- Job: a hard track for the balls that guide a microscope stage's aluminium slides.
- Two lie in the corners of each groove, 4 mm high, whose back is 1.82 mm from the ball row's centre line. The shortest groove is 130 mm long and open at both ends.
- The balls are 3 mm across. The outermost one travels to 62.75 mm either side of the groove's middle, or to 63.75 mm when its cage has crept by the 1 mm that its pin allows.
- Worst load: 8.0 N straight down on one ball. The tracks take it at a slant, so 10.7 N at each point of contact, before preload.
- At assembly, a row of greased balls is pushed in from the end between the tracks.
- Greased but not sealed, in a laboratory at 5 to 40 °C.
- 12,800 a year.

A 3 mm ball touching two round tracks in the corners of this groove needs tracks of 1 mm diameter. Point contact at 10.7 N gives roughly 3,800 MPa, far beyond aluminium or soft wire. I therefore use 100Cr6, hardened to about 60 HRC.

The wire is straightened, cut to length, hardened and ground centreless, so diameter and straightness come from the last step. One length of 130 mm fills the shortest groove and serves every position.

Each end tapers to 0.6 mm over 1 mm, so that an arriving ball rides up instead of striking a corner. Full diameter remains to 64 mm from the middle. That is past the last ball's usual 62.75 mm, and 0.25 mm past the 63.75 mm that it reaches with a crept cage. A taper of 1.5 mm would end full diameter at 63.5 mm, 0.25 mm short of that ball. There the wire's surface would have fallen away by 0.03 mm, and the ball would carry nothing. Bearing steel can rust, so the races rely on their grease.

CAD program (build123d, mm):

```python
"""Race wire."""

from build123d import *

WIRE_D, WIRE_L, WIRE_TIP_D, WIRE_LEAD = 1, 130, 0.6, 1  # the pointed ends lead the balls in, and stay clear of a crept cage's last ball


def section(*points):
    """Half the section of a turned piece, from (diameter, z) corners."""
    with BuildSketch(Plane.XZ) as half:
        Polygon(*[(d / 2, z) for d, z in points], align=None)
    return half.sketch


WIRE_PROFILE = ((WIRE_TIP_D, -WIRE_L / 2), (WIRE_D, WIRE_LEAD - WIRE_L / 2), (WIRE_D, WIRE_L / 2 - WIRE_LEAD), (WIRE_TIP_D, WIRE_L / 2))

with BuildPart() as wire:
    revolve(section((0, -WIRE_L / 2), *WIRE_PROFILE, (0, WIRE_L / 2)))

result = wire.part
```
